A hobby gearbox has to drive a toothed belt that lifts a ball cage on a contest robot. This is the driving pulley.

- Belt: round-tooth, 3 mm pitch, 10 mm wide. It must turn an upper pulley of 36 teeth at the same speed.
- The belt's middle can lie up to 3 mm to either side of the pulley's middle, and it must stay fully on the teeth.
- Gearbox shaft: 4 mm, reaching only 6 mm into the pulley.
- Drive: the gearbox kit's plastic cross arm lies against the pulley's outer face. It has four holes for M3 on a 7.5 mm radius, and a pin fixes it to the shaft. The pin is pushed in past one of the four arms, so that arm stays free.
- Torque: 0.22 N m, where the gearbox's clutch slips.
- Two a year, with no tooling budget.

Equal speed means 36 teeth here too. Cutting teeth for two pieces makes no sense, so the pulley is sawn from ready-toothed aluminium bar, 33.6 mm across, then bored and drilled.

It is 20 mm wide and has no flanges, as the bar has none. With the belt 3 mm off centre, its edge is 8 mm from the middle, and 2 mm of tooth is left beyond it.

The shaft's 6 mm of engagement is too short to carry a set screw well. The 4.02 mm bore only centres the pulley, and the cross arm drives it through three screws in 3.4 mm holes on the 7.5 mm radius. At slip each carries 220 / (3 × 7.5) = 10 N. The fourth hole is left out, because a nut there would block the pin.

The bore runs right through and is chamfered 0.5 mm at both ends. The screw holes also go through, so the screws can take nuts and no threads are cut.

The part in CadQuery (millimetres):

```python
"""Lower pulley."""

import math
import cadquery as cq

M3_HOLE = 3.4
EDGE = 0.5  # chamfers and lead-ins
HORN_HOLE_R = 7.5
PULLEY_TEETH = 36
PULLEY_D, GROOVE_D, GROOVE_R, TOOTH_TIP = 33.6, 1.9, 16.45, 0.3  # the section of HTD 3M pulley bar
LOWER_W = 20
PULLEY_SCREWS = [(-HORN_HOLE_R, 0), (0, HORN_HOLE_R), (HORN_HOLE_R, 0)]  # the cross pin goes in by the fourth arm
LOWER_BORE = 4.02


def section(*points):
    """A half section (radius, z) to revolve about z."""
    return cq.Workplane("XZ").polyline(points).close()


def pulley_bar():
    r, g = PULLEY_D / 2, GROOVE_D / 2
    pitch = 2 * math.pi / PULLEY_TEETH

    # centre of the rounding at a tooth's corner, with the groove along +x
    tip_y = g + TOOTH_TIP
    tip_x = math.sqrt((r - TOOTH_TIP) ** 2 - tip_y**2)
    tip_angle = math.atan2(tip_y, tip_x)
    mid_angle = (math.pi / 2 - tip_angle) / 2
    mid_x = tip_x + TOOTH_TIP * math.cos(mid_angle)
    mid_y = tip_y - TOOTH_TIP * math.sin(mid_angle)
    end_x, end_y = r * math.cos(tip_angle), r * math.sin(tip_angle)

    def turned(x, y, angle):
        c, s = math.cos(angle), math.sin(angle)
        return (x * c - y * s, x * s + y * c)

    teeth = cq.Workplane("XY").moveTo(*turned(end_x, -end_y, pitch / 2))
    for i in range(PULLEY_TEETH):
        a = (i + 0.5) * pitch
        teeth = (
            teeth.threePointArc(turned(mid_x, -mid_y, a), turned(tip_x, -g, a))
            .lineTo(*turned(GROOVE_R, -g, a))
            .threePointArc(turned(GROOVE_R - g, 0, a), turned(GROOVE_R, g, a))
            .lineTo(*turned(tip_x, g, a))
            .threePointArc(turned(mid_x, mid_y, a), turned(end_x, end_y, a))
            .threePointArc(turned(r, 0, a + pitch / 2), turned(end_x, -end_y, a + pitch))
        )
    return teeth.close()


def pulley(bore, width):
    hole = section((0, 0), (bore / 2 + EDGE, 0), (bore / 2, EDGE), (bore / 2, width - EDGE), (bore / 2 + EDGE, width), (0, width))
    return pulley_bar().extrude(width).cut(hole.revolve(360, (0, 0, 0), (0, 1, 0)))


screws = cq.Workplane("XY").pushPoints(PULLEY_SCREWS).circle(M3_HOLE / 2).extrude(LOWER_W)

result = pulley(LOWER_BORE, LOWER_W).cut(screws)
```
